- Seals a dust bag's card against the air pipe of a vacuum dock, so that dusty air can't bypass the bag.
- The pipe ends in a flat plastic face with a 28 mm bore. The seal is glued to this face.
- The bag's card is 2 mm thick with a 28 mm hole on the same axis. Rails hold its far side 3.05 mm from the pipe's face.
- Motion: the card slides in and out across the seal, by hand, at each change of bag.
- Pressure across the seal: up to 16 kPa if the bag clogs.
- Dry household dust at room temperature.
- One per dock, 60,000 docks a year.

Between card and pipe there is 3.05 - 2 = 1.05 mm. Foam 1.5 mm thick fills it with 30% of squeeze, which takes up a slightly warped card yet lets a hand slide it in.

The ring is 28 mm inside, flush with the bore, so no edge stands in the dirt's way. At 40 mm outside it has a 6 mm land all round.

A flat ring of one thickness needs no mould: it is cut from sheet on a steel-rule die.

The model, in CadQuery:

```python
"""Collar gasket."""

import cadquery as cq

result = cq.Workplane("XY").circle(40 / 2).circle(28 / 2).extrude(1.5)
```
